On a robot truck's drive line, shafts with ball ends carry the torque from the gearbox to the axles. Design the cup that joins one ball end to a gear's shaft.

Datum is the outer face of the gear shaft's ball bearing. The shaft is 8 mm and sticks out 8 mm, with a flat 0.5 mm deep over its last 7 mm. The bearing's inner ring is 10.6 mm across and its outer ring starts at 11; your part must hold the inner ring in place without touching the outer. A housing wall with a 14 mm hole surrounds the first 2 mm. Beyond it you have 18 mm of diameter as far as 12 mm from the datum, and 15 mm from there on, where a steering arm swings across.

The ball is 7.9 mm, its centre 12.3 mm from the datum, with a 2.5 x 12 mm dowel pin across it. The pin has to slide along as the shaft floats, and is fitted blind. Torque reaches 4.1 N m, in both directions. Yearly need: 8.

Shaft and ball are both close to 8 mm, so one bore reamed straight through serves both, and they share an axis. I turn the cup from 42CrMo4, 17 mm long and 13 mm outside.

Its inner end has a nose 10.5 mm across and 0.5 high, which bears on the inner ring alone. At 13 mm the body passes the wall's hole. From 2.4 mm out, clear of the wall, a 16 mm collar gives the M4 set screw 4 mm of thread instead of 2.5. The screw stands 5.7 mm from the datum, square on the shaft's flat.

The far end is slit 2.55 mm wide, from 10.2 mm outward, for the dowel pin. At a mean radius of 5 mm, 4.1 N m puts 410 N on each end of the pin, back and forth, so I harden the slit's flanks. The slit's floor stays soft, to resist cracking. Chamfers at its mouth guide the pin in blind.

The part in CadQuery (millimetres):

```python
"""Drive cup."""

import cadquery as cq

CUP_D = 13
CUP_SLOT = 2.55
CUP_L = 17
CUP_SCREW = 5.7
CUP_HUB_D, CUP_HUB = 16, (2.4, 9.4)

DRIVE_CUP = [(4, 0), (5.25, 0), (5.25, 0.5), (CUP_D / 2, 0.5), (CUP_D / 2, CUP_HUB[0]), (CUP_HUB_D / 2, CUP_HUB[0]), (CUP_HUB_D / 2, CUP_HUB[1]),
             (CUP_D / 2, CUP_HUB[1]), (CUP_D / 2, CUP_L - 0.4), (CUP_D / 2 - 0.4, CUP_L), (4.8, CUP_L), (4, CUP_L - 0.8)]
CUP_SLOT_START, CUP_SLOT_LEAD = 10.2, 0.8

cup = cq.Workplane("XZ").polyline(DRIVE_CUP).close().revolve(360, (0, 0, 0), (0, 1, 0))

slot = (
    cq.Workplane("YZ")
    .moveTo(-CUP_SLOT / 2, CUP_SLOT_START)
    .lineTo(CUP_SLOT / 2, CUP_SLOT_START)
    .lineTo(CUP_SLOT / 2, CUP_L - CUP_SLOT_LEAD)
    .lineTo(CUP_SLOT / 2 + CUP_SLOT_LEAD, CUP_L)  # leads the drive pin in
    .lineTo(-CUP_SLOT / 2 - CUP_SLOT_LEAD, CUP_L)
    .lineTo(-CUP_SLOT / 2, CUP_L - CUP_SLOT_LEAD)
    .close()
    .extrude(CUP_D, both=True)
)
screw = cq.Workplane("YZ").moveTo(0, CUP_SCREW).circle(4 / 2).extrude(CUP_HUB_D)

result = cup.cut(slot).cut(screw)
```
